This part closes the front of an actuator's aluminium housing, holds the output bearings' outer rings in place and carries the shaft's lip seal, 25 x 35 x 6. Measured inward from the housing's front face, which it may not pass, there is a recess 75.4 mm across and 5.7 deep with four M4 threads on a 64 mm circle at 45, 135, 225 and 315 degrees, then a 55 mm bore with the bearing's outer ring at 15; bearing tolerances can put that ring 0.7 mm deeper. A locknut 45 mm across turns with the shaft between 8 and 15, the shaft can pull outward with 1,000 N, and splashed water must not get in past either the shaft or the bore; 1,200 a year.

The retainer must always reach the bearing, even when it sits 0.7 mm deeper. So the 75 mm flange is 4.7 mm thick where the recess is 5.7 deep: it stands 1 mm clear of the floor, and the screws always press the spigot onto the outer ring.

It is turned from 6061 bar, which needs no paint against splashes. The spigot is 54.95 mm across and ends at 15 mm. Its 49 mm bore passes the locknut with 2 mm all round and still leaves a face a little over 2 mm wide on the ring. A groove 2 mm wide in the spigot takes an O-ring against the housing's bore.

The lip seal presses into a 35 mm seat, 6 mm deep, and stops on a lip that stays 0.5 mm clear of the nut. Four countersunk M4 keep the front flush; a pull of 1,000 N puts 250 N on each.

CAD program (build123d, mm):

```python
"""Bearing retainer.

The finished piece has z = 0 at the housing's front face, and z points rearward, into the housing. Stations (names
ending in _X) count from 5 mm further in: the bearing's outer ring, 15 from the front face, is at station 10.
"""

import math
from build123d import *

PILOT_FIT = 0.05
CLEAR = {2.5: 2.9, 3: 3.4, 4: 4.5, 5: 5.5}
SUNK = 2.24  # ISO 10642: head across, in diameters
PILOT_H = 5
B7006 = (30, 55, 13, 38.5)
NUT_THREAD, SEAT_D, BEARING_W = B7006[:3]
OUTPUT_SEAL = (25, 35, 6)
FRONT_BEARING_X = 10
RACE_D = 49
RETAINER_D = 75
RETAINER_PCD = 64
RETAINER_ANGLES = range(45, 360, 90)
RETAINER_T = 4.7
RETAINER_GROOVE_X = 4
RETAINER_BACK_X = RETAINER_T - PILOT_H
ORING_SEAT = 1.15
ORING_ROOM = 2


def from_station(x, points):
    """A half section that is given in stations, for a piece that begins at x."""
    return [(d, z - x, *edge) for d, z, *edge in points]


def groove(d, bottom, z, width):
    return [(d, z), (bottom, z), (bottom, z + width), (d, z + width)]


RETAINER_GROOVE_D = SEAT_D - 2 * ORING_SEAT
RETAINER = (from_station(-PILOT_H, [(RETAINER_D, -PILOT_H, 0.3), (RETAINER_D, RETAINER_BACK_X, 0.3), (SEAT_D - PILOT_FIT, RETAINER_BACK_X),
                                    *groove(SEAT_D - PILOT_FIT, RETAINER_GROOVE_D, RETAINER_GROOVE_X, ORING_ROOM), (SEAT_D - PILOT_FIT, FRONT_BEARING_X, 0.5)]),
            [(OUTPUT_SEAL[1], 0, 0.5), (OUTPUT_SEAL[1], OUTPUT_SEAL[2]), (NUT_THREAD + 2, OUTPUT_SEAL[2]), (NUT_THREAD + 2, OUTPUT_SEAL[2] + 1.5), (RACE_D, OUTPUT_SEAL[2] + 1.5), (RACE_D, PILOT_H + FRONT_BEARING_X, 0.3)])


def polar(r, angle):
    return r * math.cos(math.radians(angle)), r * math.sin(math.radians(angle))


def bolt_circle(pcd, angles):
    return [polar(pcd / 2, a) for a in angles]


def half_section(outside, inside=None):
    """The sketch of a turned piece, with its chamfers and radii."""
    points = [*outside, *reversed(inside or [(0, outside[0][1]), (0, outside[-1][1])])]
    with BuildSketch(Plane.XZ) as sketch:
        Polygon(*[(d / 2, z) for d, z, *_ in points], align=None)
        for d, z, *edge in points:
            if edge and edge[0]:
                corner = sketch.vertices().sort_by_distance((d / 2, z))[0]
                chamfer(corner, edge[0]) if edge[0] > 0 else fillet(corner, -edge[0])
    return sketch.sketch


def face_at(z, way=1):
    return Location((0, 0, z), (0, 0, 0) if way > 0 else (0, 180, 0))


def spots(pcd, angles, z, way=1):
    """Places on a bolt circle, on a face that looks rearward (1) or forward (-1)."""
    return [Pos(*p) * face_at(z, way) for p in bolt_circle(pcd, angles)]


with BuildPart() as retainer:
    revolve(half_section(*RETAINER), Axis.Z)
    with Locations(*spots(RETAINER_PCD, RETAINER_ANGLES, 0, -1)):
        CounterSinkHole(CLEAR[4] / 2, SUNK * 4 / 2, PILOT_H, 90)

result = retainer.part
```
